- A post that lifts small devices above the deck of a laboratory station.
- Below: the deck, 12 mm thick. Above: a 10 mm plate, whose underside must be 162 mm over the deck.
- From the post's centre line, both have M8 screws at ±20 mm along y; the screws reach 13 mm into the post from below and 15 mm from above.
- At one of the two places, 8 mm dowels stand out of deck and plate at ±37 mm along y. They must set the post's direction.
- Heaviest duty: an electric slide on the plate pushes 50 N along y, about 210 mm above the deck.
- Cable clips are stuck to its sides.
- Disinfectant is wiped over it. Quantity: 200 a year.

Standard 40 x 80 mm slotted profile in 6063-T6 already has what this post needs. Its two 6.8 mm bores lie 40 mm apart, right for M8 threads at ±20 mm. The slots in its narrow sides are 8 mm wide at the mouth, so the dowels at ±37 mm drop into them and set the direction without any reamed hole.

What remains is a saw cut at 162 mm and four threads, each 18 mm deep, which take the 15 mm of the longer screws. The long side lies along the slide's push. That push gives 50 × 0.21 = 10.5 N m at the deck. Tipping over the far edge, 60 mm from the farther screw, it loads that screw with no more than 175 N, little for M8.

The flats beside the slots take the cable clips. Anodising protects the surface against disinfectant.

The part in CadQuery (millimetres):

```python
"""Wide post."""

import math
import cadquery as cq

PROFILE, PROFILE_BORE, POST_THREAD, T_SLOT = 40, 6.8, 18, (8, 4.3, 20, 12.2)  # slot 8: mouth, lip, width and depth of the chamber
WIDE_POST_L = 162


def polar(r, angle, z=0):
    return cq.Vector(r * math.cos(math.radians(angle)), r * math.sin(math.radians(angle)), z)


def post_screws(at, turn=0, wide=True):
    """Over the bores of a profile post."""
    return [cq.Vector(*at) + polar(r, 90 + turn) for r in ((-PROFILE / 2, PROFILE / 2) if wide else (0,))]


def profile_outline(cells):
    """Aluminium profile 40 with slots 8, one or two cells long in y."""
    mouth, lip, width, depth = T_SLOT
    slot = [(-mouth / 2, 0), (-mouth / 2, lip), (-width / 2, lip), (-width / 2, lip + 2), (-mouth / 2, depth)]
    slot += [(-u, v) for u, v in slot[::-1]]
    outline = []
    for turn, (count, reach) in enumerate([(1, cells), (cells, 1)] * 2):
        half = count * PROFILE / 2
        side = [(2 - half, 0), *[(u + (k + 0.5) * PROFILE - half, v) for k in range(count) for u, v in slot], (half - 2, 0)]
        outline += [polar(u, 90 * turn) + polar(v - reach * PROFILE / 2, 90 * turn + 90) for u, v in side]
    return outline


def profile_chamber():
    return [(-17, -6), (-8, -6), (-4, -11), (4, -11), (8, -6), (17, -6), (17, 6), (8, 6), (4, 11), (-4, 11), (-8, 6), (-17, 6)]


cells = 2
length = WIDE_POST_L

bores = post_screws((0, 0), wide=cells == 2)
post = cq.Workplane("XY").polyline(profile_outline(cells)).close().extrude(length)
if cells == 2:
    post = post.cut(cq.Workplane("XY").polyline(profile_chamber()).close().extrude(length))
post = post.cut(cq.Workplane("XY").pushPoints(bores).circle(PROFILE_BORE / 2).extrude(length))
for end in ("<Z", ">Z"):
    post = post.faces(end).workplane(origin=(0, 0, 0)).pushPoints(bores).hole(8, POST_THREAD)

result = post
```
